Two upright pylons join the wings of a biplane drone. Each needs a cover for its outboard face that lets a cargo mount and cables through.

- Datum: the pylon's mid-height, and its nose for chord positions.
- Section: tangent arcs of radius 12, 70, 370 and 1,250 mm turning 54, 20, 16 and 8°, then a straight to the tail, 460 mm in all.
- Wings of the same section cross at ±600 mm, nose in line.
- End fittings fill 35 to 327 mm of chord from ±529 mm outward.
- An 18 mm post passes through at mid-height, 250 mm back.
- Cables enter boxes 55 × 25 mm centred at ±510 mm, 191 mm back; each needs an 18 mm opening.
- Ribs, and stringers 310 and 380 mm back, lie 0.5 mm under the contour and end at ±527.5 mm.
- Air pressure reaches 1.2 kPa, in rain.
- Volume: 40 a year.

This cover is a single-curved sheet with a shaped outline, which suits laser cutting followed by rolling. All openings are cut in the flat. The 12 mm arc at the nose is too tight for rolls of this length, so that edge is bent first in a press brake, with a radiused punch and a urethane pad. The material is 5052-H32, 0.4 mm thick and painted, with 0.1 mm left for adhesive.

The straight rear part has no curve to stiffen it against air pressure. Between the stringers, 70 mm apart, 1.2 kPa bends the sheet to about 0.0012 × 70² / (2 × 0.4²) = 18 MPa, which is low. Behind each end fitting the sheet runs 53 mm past the last rib, with a free edge at the notch. There the stress is about 3 × 0.0012 × 53² / 0.4² = 63 MPa, still well under the yield of 160 MPa, but the free corner moves by about 3 mm. The 0.5 mm gap between that edge and the fitting must be filled with adhesive sealant at assembly, to hold the edge.

Each end follows the wing's section with a gap of 0.8 mm, and stops 8 mm from the wing's chord plane where that section is thin, so the skin does not bear on the wing. Rectangular notches clear the end fittings. The post has a hole of 18.5 mm. The two 18 mm cable openings lie wholly under their boxes, which cover them against rain.

The model, in build123d:

```python
"""Pylon outboard skin.

X runs forward along the chord, with the nose at 1335; Y points outboard; Z runs along the pylon from its mid-height.
"""

import math
from collections import namedtuple
from functools import cache
from build123d import *

SPAN = 2540  # between rotor axes
GAP = 1200  # between wings
LEADING_X = 1335
FOIL = [(12, 54), (70, 20), (370, 16), (1250, 8)]  # radius and turn of each arc from the nose; a straight follows
SKIN_T = 0.4
MAIN_X = 1198
REAR_X = 1085
SHOE_X = (1008, 1300)
SHOE_H = 36
SADDLE = 35
HARNESS_X = 1144
SKIN_PORT = 18
LINK_BOX_Z = 510
POST_SLEEVE = 18
SENSOR_LEAD_Z = 110
Y = Vector(0, 1, 0)
Z = Vector(0, 0, 1)
BOTH = (1, -1)
UP = (Align.CENTER, Align.CENTER, Align.MIN)
PITCH = {3: 0.5, 4: 0.7, 5: 0.8, 6: 1, 8: 1.25, 14: 2, 16: 1}
Bore = namedtuple("Bore", "kind d depth at along pitch", defaults=[None])  # kind: drill, pilot (blind), flat, ream, tap (blind) or tap through


def sin(a):
    return math.sin(math.radians(a))


def cos(a):
    return math.cos(math.radians(a))


def tan(a):
    return math.tan(math.radians(a))


def mean(pair):
    return (pair[0] + pair[1]) / 2


def extent(pair):
    return pair[1] - pair[0]


def at(point, axis, x=None):
    """The place whose Z is axis."""
    return Plane(point, x_dir=x, z_dir=axis).location


def rod(d, start, along, length, mode=Mode.ADD):
    """A cylinder from a point, in the open builder."""
    with Locations(at(start, along)):
        Cylinder(d / 2, length, align=UP, mode=mode)


def band(xs, ys=(-500, 500), mode=Mode.ADD):
    """A rectangle between limits, in the open sketch."""
    with Locations((mean(xs), mean(ys))):
        Rectangle(abs(extent(xs)), abs(extent(ys)), mode=mode)


def disc(d, *points, mode=Mode.ADD):
    with Locations(*points):
        Circle(d / 2, mode=mode)


def cut_bores(bores):
    """Drills a table of holes in the open builder; a blind thread gets its core hole three pitches deeper."""
    for b in bores:
        lead = 3 if b.kind != "flat" else 0.01
        rod(b.d, Vector(b.at) - Vector(b.along) * lead, b.along, b.depth + lead, Mode.SUBTRACT)
        if b.kind == "tap":
            rod(round(b.d - PITCH[b.d], 1), b.at, b.along, b.depth + 3 * PITCH[b.d], Mode.SUBTRACT)
        if b.kind == "pilot":
            with Locations(at(Vector(b.at) + Vector(b.along) * b.depth, b.along)):
                Cone(b.d / 2, 0, 0.3 * b.d, align=UP, mode=Mode.SUBTRACT)


def arcs(start, slope, steps, inset=0.0, way=-1):
    """Tangent arcs that crown over from a slope, each as three points, and the slope at their end."""
    (x, y), out = start, []
    for r, turn in steps:
        cx, cy = x + way * r * sin(slope), y - r * cos(slope)
        out.append([(cx - way * (r - inset) * sin(a), cy + (r - inset) * cos(a)) for a in (slope, slope - turn / 2, slope - turn)])
        slope -= turn
        x, y = cx - way * r * sin(slope), cy + r * cos(slope)
    return out, slope


def foil_line(inset=0.0):
    """The arcs of one side of the aerofoil, and where its straight meets the chord."""
    bows, slope = arcs((LEADING_X, 0), 90, FOIL, inset)
    x, y = bows[-1][-1]
    return bows, (x + y / tan(slope), 0)


@cache
def foil(inset=0.0):
    bows, tail = foil_line(inset)
    with BuildSketch() as sketch:
        with BuildLine():
            for bow in bows:
                ThreePointArc(*bow)
            Line(bows[-1][-1], tail)
            mirror(about=Plane.XZ)
        make_face()
    return sketch.sketch


def foil_half(x):
    """Half the aerofoil's thickness at x."""
    return max(v.Y for v in (foil().faces()[0] & Edge.make_line((x, 0), (x, 99))).vertices())


def skin_tail():
    """Inner and outer corner of a skin's trailing edge."""
    x, slope = foil_line(SKIN_T)[1][0], sum(turn for _, turn in FOIL) - 90
    return (x, 0), (x - SKIN_T * sin(slope), SKIN_T * cos(slope))


def skin(plan):
    """One side of a panel, trimmed to its plan (x, z)."""
    with BuildPart() as sheet:
        with BuildSketch():
            with BuildLine():
                for inset, tail in zip((SKIN_T, 0), skin_tail()):
                    bows = foil_line(inset)[0]
                    for bow in bows:
                        ThreePointArc(*bow)
                    Line(bows[-1][-1], tail)
                Line(*skin_tail())
                Line((LEADING_X, 0), (LEADING_X - SKIN_T, 0))
            make_face()
        extrude(amount=SPAN / 2, dir=Z, both=True)
        extrude(Plane.XZ * plan, amount=60, dir=Y, both=True, mode=Mode.INTERSECT)
    return sheet.part


CHORD = (860, LEADING_X + 5)
NOTCH = (SHOE_X[0] - 0.5, SHOE_X[1] + 0.5)
SLEEVE_HOLE = POST_SLEEVE + 0.5
SLEEVE_BORES = [Bore("drill", SLEEVE_HOLE, 2, (MAIN_X, foil_half(MAIN_X), 0), -Y)]  # only in the inboard skin, which isn't built here; it lies across two rolled arcs


def pylon_plan(inner):
    with BuildSketch() as plan:
        band(CHORD, (-GAP / 2 + 8, GAP / 2 - 8))
        for s in BOTH:
            add(Pos(0, s * GAP / 2) * foil(-0.8), mode=Mode.SUBTRACT)
            band(NOTCH, (s * (GAP / 2 - SADDLE - SHOE_H - 0.3), s * GAP / 2), Mode.SUBTRACT)
        disc(SLEEVE_HOLE, (REAR_X, 0), mode=Mode.SUBTRACT)
        if inner:
            disc(8, *[(HARNESS_X, s * SENSOR_LEAD_Z) for s in BOTH], mode=Mode.SUBTRACT)  # only in the inboard skin, for a cable
        else:
            disc(SKIN_PORT, *[(HARNESS_X, s * LINK_BOX_Z) for s in BOTH], mode=Mode.SUBTRACT)  # under the link boxes
    return plan.sketch


inner = False

with BuildPart() as sheet:
    add(skin(pylon_plan(inner)))
    cut_bores(SLEEVE_BORES if inner else [])

result = sheet.part
```
